A spring balancer helps a robot's shoulder carry its arm. A rod pulls on the arm and squeezes a coil spring inside a tube. This part closes the tube's front, where the rod comes out. Distances run outward from the tube's front face.

- Tube: 172 outside, 144 bore, eight M6 threads on a 158 circle.
- Spring: 136 outside, 16 wire; its end rests at 20 and pushes outward with up to 5.9 kN.
- Rod: 30 mm, sliding 160 mm, in a bronze bush 36 outside and 30 long.
- The rod's eye has a neck of 44 x 38 whose end comes in as far as 57.6 in service. With its pin out, the eye must come to rest after 2 to 3 mm and hold the spring captive.
- Room: 95 to each side of the axis; the arm's lug comes as near as 86.
- Yearly need: 300.

Spring seat, rod guide and tube spigot must share one axis, or the rod binds. So the head is turned from 6061 bar, with spigot and bush seat cut in one chucking.

A 143.8 spigot, 4 long, centres it in the tube. A recess of 138 holds the spring's end. Behind it the 36 mm seat takes the whole 30 mm of bush. The outer end has a 66 mm recess, which swallows the eye's neck (58 across its corners) and has its floor at 55. When the pin is pulled the eye seats there after 2.6 mm, so the spring can't escape. The nose ends at 79, clear of the lug.

Eight M6 screws pass through the 50 mm block and share 5.9 kN, about 740 N each. The block is turned to 210 and milled to a square of 172, which keeps its sides 86 from the axis.

The part in CadQuery (millimetres):

```python
"""Balancer head. The tube's front face is z = -239, and outward is -Z."""

import math
import cadquery as cq

CLEAR = {3: 3.4, 4: 4.5, 5: 5.5, 6: 6.6, 8: 9, 10: 11, 12: 13.5, 16: 17.5, 20: 22}


def broken(profile):
    """Corners (diameter, z) of a turned profile; a third number chamfers that corner. Gives (radius, z)."""
    plain, points = [(p[0] / 2, p[1]) for p in profile], []
    for k, (corner, here) in enumerate(zip(profile, plain)):
        if len(corner) < 3:
            points.append(here)
            continue
        for other in (plain[k - 1], plain[(k + 1) % len(plain)]):
            f = corner[2] / math.dist(here, other)
            points.append((here[0] + (other[0] - here[0]) * f, here[1] + (other[1] - here[1]) * f))
    return points


CAN_D = 172
CAN_BORE = 144
CAN_FRONT = -239
CAN_THREADS = (158, 8, 22.5)  # pitch circle, count, first angle
SPRING_D = 136
SPRING_AT = (CAN_FRONT - 20, 205)
HEAD_T = 50
HEAD_CORNERS = 210
NOSE = -318
NOSE_D = 124
GUIDE = (30, 36, 30)
GUIDE_AT = SPRING_AT[0] - GUIDE[2]
EYE_REST = -294  # unpinned, the eye seats here after 2.6, and the rod's inner end stays 1.4 off the cap that shuts the tube's rear
BALANCER_HEAD = [(66, NOSE, 1), (NOSE_D, NOSE, 4), (NOSE_D, CAN_FRONT - HEAD_T), (HEAD_CORNERS, CAN_FRONT - HEAD_T, 3), (HEAD_CORNERS, CAN_FRONT, 3), (CAN_BORE - 0.2, CAN_FRONT),
                 (CAN_BORE - 0.2, CAN_FRONT + 4, 0.5), (SPRING_D + 2, CAN_FRONT + 4, 1), (SPRING_D + 2, SPRING_AT[0]), (GUIDE[1], SPRING_AT[0], 0.5), (GUIDE[1], GUIDE_AT),
                 (32, GUIDE_AT), (32, EYE_REST), (66, EYE_REST)]
HEAD_BLOCK = cq.Workplane("XY").rect(CAN_D, CAN_D).extrude(NOSE - 1).edges("|Z").fillet(10)

pcd, count, start = CAN_THREADS

result = (
    cq.Workplane("XZ")
    .polyline(broken(BALANCER_HEAD))
    .close()
    .revolve(360, (0, 0), (0, 1))
    .intersect(HEAD_BLOCK)
    .copyWorkplane(cq.Workplane("XY", origin=(0, 0, CAN_FRONT)))
    .polarArray(pcd / 2, start, 360, count)
    .circle(CLEAR[6] / 2)
    .cutBlind(-HEAD_T)
)
```
